We are fitting a rotation sensor to the rear end of a bought motor, where a brake used to sit. Design the base that carries it. Two motors a rover and one rover a year make two pieces.

The datum is the motor's end face and axis. Three M4 threads lie on a 25 mm radius at 90, 210 and 330 degrees. A coupling 12 mm in diameter turns at the centre, at about 2,000 rpm. Two small sensor boards face away from the motor at 16 mm height, along the directions 45 and 135 degrees. Each hangs on two M3 threaded rods, 25 mm out along its direction and 10 mm to either side of it.

A round cover with a 74 mm bore goes over everything. Loads are only vibration, but the boards must not shift. The cover keeps spray out; the air is salty.

Everything here is a pattern of holes round one axis, so a flat disc does the job. I laser-cut it from 5052 aluminium, which resists salt air, then drill it and tap the rods' holes.

The disc is 72 mm across and leaves 1 mm all round inside the cover. Its 16 mm centre hole clears the turning coupling by 2 mm. Three 4.5 mm holes match the motor's M4 threads.

The rods screw straight into four M3 threads, which saves nuts behind the plate, where it lies flat on the motor. That sets the thickness: 5 mm lets each rod go in 4 mm, more than its own diameter, without touching the motor. It also leaves 11 mm below the boards for screw heads and the boards' lower nuts.

CAD program (FreeCAD, mm):

```python
"""Sensor plate. It takes the brake's place on the motor's end, and carries the sensors' rods."""

from math import cos, radians, sin
import FreeCAD as App
import Part
from FreeCAD import Vector

M4 = 4.5
BRAKE_R = 25
BRAKE_ANGLES = (90, 210, 330)
SENSOR_PLATE_D = 72
SENSOR_PLATE_T = 5
SENSOR_PLATE_BORE = 16
SENSOR_ANGLES = (45, 135)
SENSOR_HOLES = [(25, -10), (25, 10)]


def holes(points, d, reach=40):
    """Through holes at points of the XY plane."""
    return [Part.makeCylinder(d / 2, 2 * reach, Vector(x, y, -reach)) for x, y in points]


def polar(r, angle):
    return r * cos(radians(angle)), r * sin(radians(angle))


def sensor_points(points):
    turns = [App.Rotation(Vector(0, 0, 1), angle) for angle in SENSOR_ANGLES]
    return [tuple(turn.multVec(Vector(*p, 0)))[:2] for turn in turns for p in points]


BRAKE_HOLES = [polar(BRAKE_R, angle) for angle in BRAKE_ANGLES]

part = Part.makeCylinder(SENSOR_PLATE_D / 2, SENSOR_PLATE_T)
part = part.cut(
    holes([(0, 0)], SENSOR_PLATE_BORE)
    + holes(BRAKE_HOLES, M4)
    + holes(sensor_points(SENSOR_HOLES), 3)
)

result = part
Part.show(result)
```
